We need the cap that closes the rod end of a 25 mm air cylinder and seals the moving rod. Measure from the inner face of its retaining ring, positive into the cylinder, in mm.

The ring is 23.6 inside. The housing is 27 wide to 1.0, then narrows by a 30 degree cone to a 26 seat. The cap's inner face lies at 15.3, where the piston's pad (11 to 17 across) lands with up to 1,600 N. Air enters from the side between 10.3 and 14.3 and must reach the piston.

It holds a 10 x 14 x 10 bronze bush, flush with the inner face, for a 9.92 rod; a 10 x 14 rod seal, 3.1 long in its groove and 3.7 with its wiper; and a 23 x 1.5 O-ring against the seat. The housing's front face is at -4.2. Pressure is 10 bar, temperature -20 to 80 °C. Yearly need: 4,000.

This is a round part with several concentric seats, so it is turned from 6061-T6 bar and anodised. Flange, bush seat and seal groove are cut in one chucking, which keeps the rod central in the cylinder.

A 26.8 mm rim sits between the retaining ring and the cone. It has 0.2 mm of play along the bore so that the ring can snap in. Behind it, a 25.95 mm flange carries the O-ring in a groove whose floor lies 1.2 mm inside the seat, which squeezes the 1.5 mm cord by 20 %.

The flange ends at 8.8 mm and the cone behind it at 9.45 mm, short of the air opening. From there a 20 mm neck leaves 3 mm all round for air to reach the piston.

Inside, wiper land, seal groove, a 1.6 mm web and the bush take 16.3 mm. That is 1 mm more than the depth available, so a 19 mm boss stands 1 mm forward through the ring.

The model, in FreeCAD:

```python
"""Front cap. z = 0 is the retaining ring's inner face, and z points out of the cylinder, so the brief's depths are negative here."""

import math
import FreeCAD as App
import Part
from FreeCAD import Vector

EDGE_BREAK = 0.3
LEAD_ANGLE = 30  # lead-in for seals, and the cones of the caps
MOUTH_D = 27  # holds the circlip groove, and lets a cap's O-ring (26.6) by untouched
FRONT_RING_DEPTH = 3
MOUTH_PAST_RING = 1  # from the circlip's inner face to the cone
CAP_SEAT_D = 26  # the air ways open here, where the piston seal (25.5) passes clear of them
ROD_D = 10
ROD_BUSH = (ROD_D, 14, 10)
RING_T = 1.2
CORD_GROOVE_W, CORD_GROOVE_DEPTH = 2, 1.2  # the groove's depth counts from the seat, and squeezes the cord 20 %
ROD_SEAL_D = 14
ROD_SEAL_GROOVE_W = 3.5
CAP_D, CAP_RIM_D = 25.95, 26.8  # the rim lies between the circlip and the cone of the mouth
CAP_PLAY = 0.2  # along the bore, so that the circlip snaps in
CAP_NOSE_D, CAP_NECK_D = 25.2, 20  # air passes round the neck
CAP_LAND = 2.5  # between the circlip's face and the O-ring
FRONT_FLANGE_L = 8.8
CAP_BOSS_D = 19
FRONT_BOSS_H = 1
WIPER_D, WIPER_LAND, ROD_CLEAR_D = 12, 1.2, 10.4
CHAMBER_FRONT = 19.5
LEAD_SLOPE = math.tan(math.radians(LEAD_ANGLE))
CAP_RIM_L = MOUTH_PAST_RING + (MOUTH_D - CAP_RIM_D) / 2 / LEAD_SLOPE - CAP_PLAY
CAP_CONE_L = (CAP_RIM_D - CAP_D) / 2 / LEAD_SLOPE
CAP_NOSE_L = (CAP_D - CAP_NOSE_D) / 2 / LEAD_SLOPE
CAP_GROOVE_D = CAP_SEAT_D - 2 * CORD_GROOVE_DEPTH
FRONT_CAP_AT = FRONT_RING_DEPTH + RING_T
FRONT_CAP = {"boss": FRONT_BOSS_H, "flange": FRONT_FLANGE_L, "length": CHAMBER_FRONT - FRONT_CAP_AT}
UPWARD, DOWNWARD = Vector(0, 0, 1), Vector(0, 0, -1)


def flat_hole(z, d, depth, lead=0, direction=DOWNWARD):
    """A flat-bottomed hole, with a 45 degree lead-in."""
    mouth = Vector(0, 0, z)
    hole = Part.makeCylinder(d / 2, depth, mouth, direction)
    if lead:
        hole = hole.fuse(Part.makeCone(d / 2 + lead, d / 2, lead, mouth, direction))
    return hole


def inner_groove(z, d, width):
    return Part.makeCylinder(d / 2, width, Vector(0, 0, z), DOWNWARD)


def cap_section(cap):
    """Half section of an end cap. The circlip bears on z = 0, and the neck points into the cylinder."""
    boss, flange, length = cap["boss"], cap["flange"], cap["length"]
    nose = flange + CAP_NOSE_L
    points = [
        (0, boss), (0, -length), (CAP_NECK_D / 2 - EDGE_BREAK, -length), (CAP_NECK_D / 2, EDGE_BREAK - length), (CAP_NECK_D / 2, -nose),
        (CAP_NOSE_D / 2, -nose), (CAP_D / 2, -flange),
        (CAP_D / 2, -CAP_LAND - CORD_GROOVE_W), (CAP_GROOVE_D / 2, -CAP_LAND - CORD_GROOVE_W),
        (CAP_GROOVE_D / 2, -CAP_LAND), (CAP_D / 2, -CAP_LAND),
        (CAP_D / 2, -CAP_RIM_L - CAP_CONE_L), (CAP_RIM_D / 2, -CAP_RIM_L), (CAP_RIM_D / 2, 0),
        (CAP_BOSS_D / 2, 0), (CAP_BOSS_D / 2, boss - EDGE_BREAK), (CAP_BOSS_D / 2 - EDGE_BREAK, boss),
    ]
    return Part.Face(Part.makePolygon([Vector(x, 0, z) for x, z in points + points[:1]]))


cap = cap_section(FRONT_CAP).revolve(Vector(0, 0, 0), Vector(0, 0, 1), 360)
for tool in (
    flat_hole(FRONT_BOSS_H, ROD_CLEAR_D, FRONT_BOSS_H + FRONT_CAP["length"]),
    flat_hole(FRONT_BOSS_H, WIPER_D, WIPER_LAND, EDGE_BREAK),
    inner_groove(FRONT_BOSS_H - WIPER_LAND, ROD_SEAL_D, ROD_SEAL_GROOVE_W),
    flat_hole(-FRONT_CAP["length"], ROD_BUSH[1], ROD_BUSH[2], EDGE_BREAK, UPWARD),
):
    cap = cap.cut(tool)

result = cap.removeSplitter()
Part.show(result)
```
